This link joins a robot's shoulder housing to its elbow housing; their faces are 462 mm apart on one axis. The shoulder housing is 148 mm across, with a socket of 130 mm JS7, 16 deep, stepping to 128.4 for an O-ring 123 x 2. The elbow housing is 118 mm across, with a socket of 102 mm JS7, 16 deep, stepping to 100.4 for a ring 95 x 2. Each has radial holes 5.5 mm from its face: 23 for M4 and one slot for a 5 mm dowel, and 17 and one, evenly spaced, both slots on the same side. The screws are countersunk, M4 x 16 at the shoulder and M4 x 14 at the elbow, and the dowels are 14 long; their outer ends lie 0.1 mm under the seat of a rubber band round each socket, 11 wide and 143 and 113 mm across. The link bends under up to 433 N m at the shoulder end. Wires and an air hose need 60 mm inside. It must be light, as the shoulder lifts it; 300 a year.

A hollow round link suits bending from any side and leaves room for the lines. It tapers from 113 to 91 mm across, as the moment falls toward the elbow, and flares at each end to meet its housing.

The wall is about 4 mm. At the thick end the section modulus is 36,000 mm³, so 433 N m gives 12 MPa. Strength would allow less; I keep 4 mm for stiffness and so that the mould fills.

Tube stock would need two end pieces and two more joints. Sand casting in A356 gives taper, flares and thick ends in one piece round a single core. Both spigots are then turned to js6 between chuck and centre, so that they run true to each other. They are 15.5 mm long, 0.5 short of the socket's floor, so the shoulder seats. Their 16 mm walls take the M4 threads without breaking through.

The model, in CadQuery:

```python
"""Upper arm. It lies along z, with z = 0 on the shoulder joint's axis (J2): the shoulder housing's face is at z = 104, the elbow housing's at z = 566."""

import math
import cadquery as cq

UPPER_ARM = 650
PITCH = {2.5: 0.45, 3: 0.5, 4: 0.7, 5: 0.8, 6: 1, 8: 1.25, 10: 1.5, 16: 1.5}
TAP_DRILL = {2.5: 2.05, 3: 2.5, 4: 3.3, 5: 4.2, 6: 5, 8: 6.8, 10: 8.5, 16: 14.5}
SPIGOT_PLAY = 0.1
DOWEL_PRESS = 0.02
LEAD_IN = 0.5
BAND_SEAT = 2.5
HEAD_SUNK = 0.1  # a seam's radial screws and its dowel lie under the band
SEAL_RAMP = 30  # angle of the lead-in to a socket's sealing bore


class JointSize:
    """A joint's sizes at the seam of its neck."""

    def __init__(self, r, neck, band, spigot, seam_play, spigot_length, spigot_bore, cord, radial, dowel):
        self.r = r
        self.neck = neck
        self.band = band
        self.spigot = spigot
        self.seam_play = seam_play
        self.spigot_length = spigot_length
        self.spigot_bore = spigot_bore
        self.cord = cord
        self.radial = radial
        self.dowel = dowel
        self.seal_bore = spigot - 0.8 * cord


LARGE = JointSize(  # J1 and J2
    r=74, neck=104, band=11,
    spigot=130, seam_play=0.06, spigot_length=16, spigot_bore=98, cord=2, radial=(4, 16, 23), dowel=(5, 14))
MEDIUM = JointSize(  # J3
    r=59, neck=84, band=11,
    spigot=102, seam_play=0.06, spigot_length=16, spigot_bore=70, cord=2, radial=(4, 14, 17), dowel=(5, 14))
UPPER_ARM_RADII, UPPER_ARM_WALL, FLARE, FLARE_RIM = (56.5, 45.5), 4, 16, 3


def bore(places, d, depth):
    """Plain holes, from each place in towards the axis."""
    hole = cq.Workplane("YZ").circle(d / 2).extrude(-depth).val()
    return places.eachpoint(lambda place: hole.moved(place), True)


def drill_depth(thread, depth):
    return depth + 3 * PITCH[thread]


def thread_depth(thread, engaged):
    return round(engaged + 1.5 * PITCH[thread] + 0.2, 1)


def radial_places(s, z):
    """The screws draw the socket's wall down on its close spigot all round; this clamp carries the seam's torque and bending."""
    count = s.radial[2]
    step = 360 / (count + 1)
    return cq.Workplane("XY", origin=(0, 0, z)).polarArray(s.spigot / 2, step, step, count, fill=False)


def dowel_place(s, z):
    """One dowel, pressed into the spigot, clocks the seam: it slides into an open slot in the socket."""
    return cq.Workplane("XY", origin=(0, 0, z)).pushPoints([(s.spigot / 2, 0)])


def dowel_depth(s):
    """Of the dowel's hole in the spigot."""
    return s.spigot / 2 - radial_head(s) + s.dowel[1] + LEAD_IN


def radial_head(s):
    return s.r - BAND_SEAT - HEAD_SUNK


def radial_thread_depth(s):
    thread, length, _ = s.radial
    return thread_depth(thread, s.spigot / 2 - radial_head(s) + length)


def spigot_radius(s):
    return (s.spigot - s.seam_play) / 2


def land_radius(s):
    """The spigot's nose is a step smaller, so that its O-ring passes the radial holes without touching."""
    return (s.seal_bore - SPIGOT_PLAY) / 2


def groove(s):
    """The O-ring's groove on a spigot: its middle below the socket's face, its width and its root radius."""
    return s.spigot_length - 1.5 - s.cord, round(1.35 * s.cord, 1), s.seal_bore / 2 - 0.78 * s.cord


def seal_ramp(s):
    """Depths at which the lead-in to the sealing bore starts and ends."""
    at, width, _ = groove(s)
    end = at - width / 2 - 0.4
    return end - (s.spigot - s.seal_bore) / 2 / math.tan(math.radians(SEAL_RAMP)), end


def spigot_step(s):
    return round(seal_ramp(s)[0] - LEAD_IN, 1)


def spigot_edge(s, length):
    """The outside of a spigot, from the socket's face inward, as (radius, depth)."""
    r, (at, width, root) = land_radius(s), groove(s)
    notch = [(r, at - width / 2), (root, at - width / 2), (root, at + width / 2), (r, at + width / 2)]
    return [(spigot_radius(s), spigot_step(s)), (r, spigot_step(s)), *notch, (r, length - LEAD_IN), (r - LEAD_IN, length)]


def tap_spigot(arm, s, z):
    """Blind threads, with the core holes that run on below them, and the dowel's hole."""
    thread, depth = s.radial[0], radial_thread_depth(s)
    return (
        arm.cut(bore(radial_places(s, z), thread, depth))
        .cut(bore(radial_places(s, z), TAP_DRILL[thread], drill_depth(thread, depth)))
        .cut(bore(dowel_place(s, z), s.dowel[0] - DOWEL_PRESS, dowel_depth(s)))
    )


def link_spigot(s):
    """A link's spigot stops 0.5 short of the socket's floor, so that its shoulder seats."""
    return s.spigot_length - 0.5


ARM_LOW, ARM_HIGH = LARGE.neck, UPPER_ARM - MEDIUM.neck  # the upper arm's two shoulders, from the J2 axis


def upper_arm_room():
    low, high = (r - UPPER_ARM_WALL for r in UPPER_ARM_RADII)
    return [(MEDIUM.spigot_bore / 2, ARM_HIGH - 6), (high, ARM_HIGH - FLARE - 12), (low, ARM_LOW + FLARE + 6), (LARGE.spigot_bore / 2, ARM_LOW + 6)]


def upper_arm_section(low_end, high_end, inside):
    """The upper arm's half section: a flare at each end of the taper, closed by the two ends and the inside."""
    low, high = UPPER_ARM_RADII
    low_rim, high_rim = (LARGE.r, ARM_LOW + FLARE_RIM), (MEDIUM.r, ARM_HIGH - FLARE_RIM)
    a, b = (low, ARM_LOW + FLARE + FLARE_RIM + 4), (high, ARM_HIGH - FLARE - FLARE_RIM)
    low_flare = cq.Edge.makeTangentArc(cq.Vector(*a), cq.Vector(*a) - cq.Vector(*b), cq.Vector(*low_rim))
    middle = low_flare.positionAt(0.5)
    return (
        cq.Workplane("XZ")
        .moveTo(*a)
        .lineTo(*b)
        .tangentArcPoint(high_rim, relative=False)
        .polyline([*high_end, *inside, *low_end, low_rim], includeCurrent=True)
        .threePointArc((middle.x, middle.y), a)
        .close()
    )


ends = []
for s, at, way in ((LARGE, ARM_LOW, -1), (MEDIUM, ARM_HIGH, 1)):
    edge = [(s.r, 0), (spigot_radius(s), 0), *spigot_edge(s, link_spigot(s)), (s.spigot_bore / 2, link_spigot(s))]
    ends.append([(r, at + way * depth) for r, depth in edge])

arm = upper_arm_section(ends[0][::-1], ends[1], upper_arm_room()).revolve(360, (0, 0, 0), (0, 1, 0))
arm = tap_spigot(arm, LARGE, ARM_LOW - LARGE.band / 2)
arm = tap_spigot(arm, MEDIUM, ARM_HIGH + MEDIUM.band / 2)

result = arm
```
